Under a mower's spinning cutter hangs a round guard plate that turns freely and glides over the grass. This part joins the plate to its ball bearing. Datum: the bearing's axis and lower face; z up.

- Bearing: 15 x 24 x 7 mm. Only its outer ring, 18.2 to 24 mm across, may be touched.
- Guard plate: 2.28 mm thick, against z = 0, with a 21.5 mm bore and three 3.4 mm holes on a 19 mm radius. M3 x 8 screws come from below.
- Cutter above: its screw heads pass at z = 9 on the same radius. A 17 mm hub turns in the middle.
- Load: the deck rests on the plate's edge with 21 N, 104 mm from the axis.
- Wet grass and grit. 20,000 a year.

Everything here is round and the bearing seat must be true, so I turn the ring from 6061 bar and part it off.

The seat is 24 mm in diameter and 7 mm deep, the bearing's own size. Above it a lip 1.2 mm thick narrows to 21.5 mm. It overlaps the outer ring by 1.25 mm all round and stays clear of the hub. The guard plate has the same bore, so between lip and plate the bearing is shut in without a circlip.

Total height is 8.2 mm, which leaves 0.8 mm below the passing screw heads.

The outside is 47 mm, enough to back the plate beyond the screws. The load tips the plate with 21 x 0.104 = 2.2 N m. Three M3 threads, each with 5.7 mm of screw in them, hold that easily. A 0.3 mm chamfer leads the bearing in.

The model, in CadQuery:

```python
"""Guard carrier. The bearing's outer ring is shut in between its lip and the guard plate."""

import cadquery as cq

GUARD_BOLTS = 19

GUARD_BEARING_W = 7
GUARD_LIP = 21.5
GUARD_CARRIER = (24, GUARD_BEARING_W, 47, 8.2)

seat, depth, outside, high = GUARD_CARRIER

holes = cq.Workplane("XY").polarArray(GUARD_BOLTS, 0, 360, 3).circle(3 / 2).extrude(high)

carrier = (
    cq.Workplane("XZ")
    .polyline([
        (seat / 2 + 0.3, 0),
        (outside / 2, 0),
        (outside / 2, high),
        (GUARD_LIP / 2, high),
        (GUARD_LIP / 2, depth),
        (seat / 2, depth),
        (seat / 2, 0.3),
    ])
    .close()
    .revolve(360, (0, 0, 0), (0, 1, 0))
    .cut(holes)
)

result = carrier
```
